- Job: the right-hand lengthwise member of a spraying quadcopter's frame. It joins two corner fittings and carries equipment.
- Datum: the beam's middle; + is toward the tail, and up.
- Corners: shoulders 505.8 mm apart. A spigot of 21.7 x 56.7 mm enters each end by 40 mm, with M6 screws from above and below at 11 and 30 mm from the end. The spigot is a channel, open toward the beam's inner face over the middle 42 mm of its height, which leaves room for the cable and the battery guide's screws.
- Outer face, M4 for arm clips (along, up): (-86.4, -19.1), (-52.4, -7.4), (82.1, 7.4), (116.2, 19.1).
- Inner face, M4 for a battery guide: (216.0, 15.6), (223.2, -15.6).
- Top: M4 for a load cell at 129, 7 mm to each side of centre.
- Underside: M4 at -200 and 195.
- A power cable runs lengthwise inside.
- Load: 463 N m of upright bending at full thrust.
- Fertiliser, daily washing.
- 2,000 a year.

The beam has to slip over two spigots, pass a cable and hold small screws anywhere along it. A box section does all three, so I saw 30 x 65 mm 6061-T6 to 505.8 mm and drill it. With its 4 mm wall this is not a usual stock size, so an extrusion die has to be paid for, a small cost spread over 2,000 beams a year.

The 4 mm wall leaves 22 x 57 mm inside, which is 0.15 mm of bond line round each spigot. Ordinary extrusion tolerances can use up that play, so the order must give 22 x 57 mm as the least inside size. It also gives an M4 thread 4 / 0.7 = 5.7 turns, so clips, guide and load cell need no inserts.

Bending is worst where the 6.4 mm clearance holes pierce top and bottom. There the section modulus is about 9,200 mm³, and 463 N m gives 50 MPa, far below the alloy's yield of about 240. The tall side stands upright because the thrust bends it that way.

Anodising protects it against fertiliser.

CAD program (CadQuery, mm):

```python
"""Side beam right."""

import math
import cadquery as cq

SIDES = (1, -1)
FRAME_SLOPE = 13
BEAM_W, BEAM_H, BEAM_WALL = 30, 65, 4
NECK = 55
SPIGOT_BOLTS = (11, 30)
PIN_Y, PIN_LEAN = 300, 6
PARK_Y = (-80, 108)
PARK_EAR = 18
BATTERY_Y = 214
RAIL_BOLT = 16
CELL_BOLT = 7
CELL_AT = 129
AERIAL_Y = -200
HOSE_CLIP_Y = 195
SLOPE, LEAN = math.radians(FRAME_SLOPE), math.radians(PIN_LEAN)
BEAM_HALF = PIN_Y / math.cos(SLOPE) - NECK
CLIP_BOLTS = [(-14, s * PARK_EAR) for s in SIDES]
HOLE_DEPTH = BEAM_WALL + 3


def clip_foot(end):
    """How far along the side beam, half-way up its outer face, the point lies that is under or over the parked arm, along the hinge pins."""
    e = 2 * end - 1
    return e * PIN_Y / math.cos(SLOPE) + (PARK_Y[end] - e * PIN_Y) / (math.cos(LEAN) * math.cos(SLOPE + LEAN))


def clip_holes(end):
    """The clip's bolts as (y, z) on the beam's outer face, square to the hinge pins."""
    up = 1 - 2 * end
    c, s = math.cos(SLOPE + LEAN), math.sin(SLOPE + LEAN)
    return [(clip_foot(end) - up * y * s + z * c, up * y * c + z * s) for y, z in CLIP_BOLTS]


spigot_points = [(0, e * (BEAM_HALF - y)) for e in SIDES for y in SPIGOT_BOLTS]
clip_points = clip_holes(0) + clip_holes(1)
rail_points = [
    (BATTERY_Y / math.cos(SLOPE) - s * RAIL_BOLT * math.sin(SLOPE), s * RAIL_BOLT * math.cos(SLOPE))
    for s in SIDES
]
cell_points = [(s * CELL_BOLT, CELL_AT) for s in SIDES]
low_points = [(0, y) for y in (AERIAL_Y, HOSE_CLIP_Y)]

beam = (
    cq.Workplane("XZ")
    .rect(BEAM_W, BEAM_H)
    .extrude(BEAM_HALF, both=True)
    .edges("|Y")
    .fillet(2)
)
bore = (
    cq.Workplane("XZ")
    .rect(BEAM_W - 2 * BEAM_WALL, BEAM_H - 2 * BEAM_WALL)
    .extrude(BEAM_HALF + 1, both=True)
)

spigot_bolts = cq.Workplane("XY").pushPoints(spigot_points).circle(6.4 / 2).extrude(BEAM_H, both=True)
clip_bolts = cq.Workplane("YZ").workplane(offset=-BEAM_W / 2).pushPoints(clip_points).circle(4 / 2).extrude(HOLE_DEPTH)
rail_bolts = cq.Workplane("YZ").workplane(offset=BEAM_W / 2).pushPoints(rail_points).circle(4 / 2).extrude(-HOLE_DEPTH)
cell_bolts = cq.Workplane("XY").workplane(offset=BEAM_H / 2).pushPoints(cell_points).circle(4 / 2).extrude(-HOLE_DEPTH)
low_bolts = cq.Workplane("XY").workplane(offset=-BEAM_H / 2).pushPoints(low_points).circle(4 / 2).extrude(HOLE_DEPTH)

result = (
    beam.cut(bore)
    .cut(spigot_bolts)
    .cut(clip_bolts)
    .cut(rail_bolts)
    .cut(cell_bolts)
    .cut(low_bolts)
)
```
